Design the pinion that turns a grapple. It sits on a hydraulic motor's shaft and drives a slewing ring.

- Ring: module 6, 102 outside teeth, 20 degrees, axis 360 mm from the shaft's. Measured down from the shaft's shoulder, its teeth lie from 4 to 59 mm.
- Shaft: 40 mm, 82 mm long below the shoulder, with a 12 x 8 x 70 mm key that stands 3 mm out of it, and an M12 thread in its end.

With the motor driving at the relief valve's setting, the tangential tooth force is 13.4 kN, in both directions; shocks come on top. The mesh is greased and runs slowly, at about 63 rpm on the motor. We build 40 a year.

Centre distance and ring fix the tooth count: 2 × 360 / 6 − 102 = 18, just enough to avoid undercut at 20 degrees. Over the ring's 55 mm face the root stress is about 13,400 / (55 × 6 × 0.31) = 131 MPa. The shocks and the slow greased contact ask for hard flanks, so it is 16MnCr5, turned, broached, hobbed and case-hardened, with the bore ground afterwards.

The teeth are 62 mm wide and overlap the ring's by 3 to 4 mm at each end, so small height errors don't shorten the contact. Below them a 68 mm hub brings the length to 84 mm. That is 2 mm more than the shaft, so an end washer clamps the pinion and not the shaft.

The length also covers the whole key, which needs it: 724 N·m at 20 mm radius is 36 kN, or about 210 MPa on the key's side. The keyway reaches 23.3 mm from the axis and leaves 10.7 mm of hub.

CAD program (CadQuery, mm):

```python
"""Pinion. z = 0 is the hub's lower end and z points up; the toothed end, at z = 84, lies against the shaft's shoulder."""

from math import acos, cos, degrees, hypot, pi, radians, sin, tan
import cadquery as cq


def polar(radius, angle):
    return (radius * cos(radians(angle)), radius * sin(radians(angle)))


EDGE = 1  # lead-in chamfer
MODULE = 6
PINION_TEETH = 18
BACKLASH = 0.3
ROOT_FILLET = 3
SHAFT_D = 40
KEY_W = 12
KEYWAY = 23.3
PINION_FACE, PINION_L, PINION_HUB_D = 62, 84, 68  # it overhangs; the motor's two taper roller bearings take its 14 kN


def gear(teeth):
    """Involute spur teeth, 20 degrees; one tooth lies on +x."""
    pitch_r = MODULE * teeth / 2
    base, root, tip = pitch_r * cos(radians(20)), pitch_r - 1.25 * MODULE, pitch_r + MODULE

    def half(r):
        roll = acos(min(base / r, 1))
        return degrees((pi * MODULE / 2 - BACKLASH) / (2 * pitch_r) + tan(radians(20)) - radians(20) - tan(roll) + roll)

    radii = [base + (tip - base) * (k / 5) ** 1.5 for k in range(6)]
    step = 360 / teeth
    wheel = cq.Workplane("XY", origin=(0, 0, PINION_L)).moveTo(*polar(root, -half(base)))
    for k in range(teeth):
        mid = k * step
        wheel = (
            wheel.lineTo(*polar(base, mid - half(base)))
            .spline([polar(r, mid - half(r)) for r in radii[1:]], includeCurrent=True)
            .threePointArc(polar(tip, mid), polar(tip, mid + half(tip)))
            .spline([polar(r, mid + half(r)) for r in radii[-2::-1]], includeCurrent=True)
            .lineTo(*polar(root, mid + half(base)))
            .threePointArc(polar(root, mid + step / 2), polar(root, mid + step - half(base)))
        )
    return (
        wheel.close()
        .extrude(-PINION_FACE)
        .edges("|Z")
        .filter(lambda e: hypot(e.Center().x, e.Center().y) < root + 0.01)
        .fillet(ROOT_FILLET)
    )


hub = cq.Workplane("XY").circle(PINION_HUB_D / 2).extrude(PINION_L).faces("<Z").edges().chamfer(EDGE)
bore = cq.Workplane("XY").circle(SHAFT_D / 2).extrude(PINION_L)
keyway = cq.Workplane("XY").box(KEYWAY, KEY_W, PINION_L, centered=(False, True, False))

pinion = (
    gear(PINION_TEETH)
    .union(hub)
    .cut(bore)
    .edges("%CIRCLE")
    .filter(lambda e: abs(e.radius() - SHAFT_D / 2) < 0.01)
    .chamfer(EDGE)
    .cut(keyway)
)

result = pinion
```
